A drone's hollow arms are clamped between two plates, and this piece stands inside an arm at each bolt so that tightening can't crush it. Taking the arm's underside as zero, its lower wall is 0 to 1 mm and its upper wall 24 to 25 mm, with a 5.6 mm hole below and a 4.2 mm hole above. An M3 screw comes from each side, reaching 7 mm in from below and 6.5 mm in from above, and either plate must come off without freeing the other. Motor leads pass beside it, so it may be no more than 8 mm across. Rotor thrust pulls on the worst bolt with about 51 N. We need 1,400 a year.

Two independent screws call for a thread at each end, so this is a small turned aluminium post, tapped M3 to 10.5 mm from both sides with a 2.5 mm bore between.

It goes in through the lower hole until a shoulder at 24 mm meets the inside of the upper wall. The upper screw then pinches that wall between shoulder and plate. The overall length is 24.8 mm, so the neck stays 0.2 mm below the arm's top and the plate seats on the arm. The neck is 4.16 mm in a 4.2 mm hole and keeps the post upright.

The body is 5.5 mm, leaving the leads their room. Only the lowest 2 mm is knurled, to 5.68 mm, which grips the 5.6 mm hole and stops the post from turning with the screw. The thinnest place is the neck, with about 0.6 mm outside the thread.

CAD program (build123d, mm):

```python
"""Sleeve. Tapped M3 at both ends: each plate is screwed to the arm on its own, and neither screw can crush the tube."""

from build123d import *

M3 = 3
TUBE_H, TUBE_WALL = 25, 1  # the arm's height and the thickness of its walls
SLEEVE_D, SHOULDER_Z, SLEEVE_HOLE = 5.5, TUBE_H - TUBE_WALL, 5.6  # pressed in through the lower wall until its shoulder meets the upper one
NECK_HOLE, NECK_PLAY, SLEEVE_L = 4.2, 0.04, TUBE_H - 0.2  # its neck stands in the upper wall and keeps it square
KNURL_D, KNURL_L = SLEEVE_HOLE + 0.08, 2
SLEEVE_BORE, SLEEVE_THREAD = 2.5, 10.5  # tapped M3 from each end
LEAD_IN = 0.3


def section(points):
    """Half of a turned piece, from its corners (radius, z)."""
    with BuildSketch(Plane.XZ) as half:
        Polygon(*points, align=None)
    return half.sketch


NECK_D = NECK_HOLE - NECK_PLAY
SLEEVE_OUTSIDE = [(NECK_D / 2 - LEAD_IN, SLEEVE_L), (NECK_D / 2, SLEEVE_L - LEAD_IN), (NECK_D / 2, SHOULDER_Z), (SLEEVE_D / 2, SHOULDER_Z), (SLEEVE_D / 2, KNURL_L + 0.5),
                  (KNURL_D / 2, KNURL_L), (KNURL_D / 2, 0)]

end = [(M3 / 2, 0), (M3 / 2, SLEEVE_THREAD), (SLEEVE_BORE / 2, SLEEVE_THREAD)]
with BuildPart() as sleeve:
    revolve(section(SLEEVE_OUTSIDE + end + [(r, SLEEVE_L - z) for r, z in end[::-1]]), Axis.Z)

result = sleeve.part
```
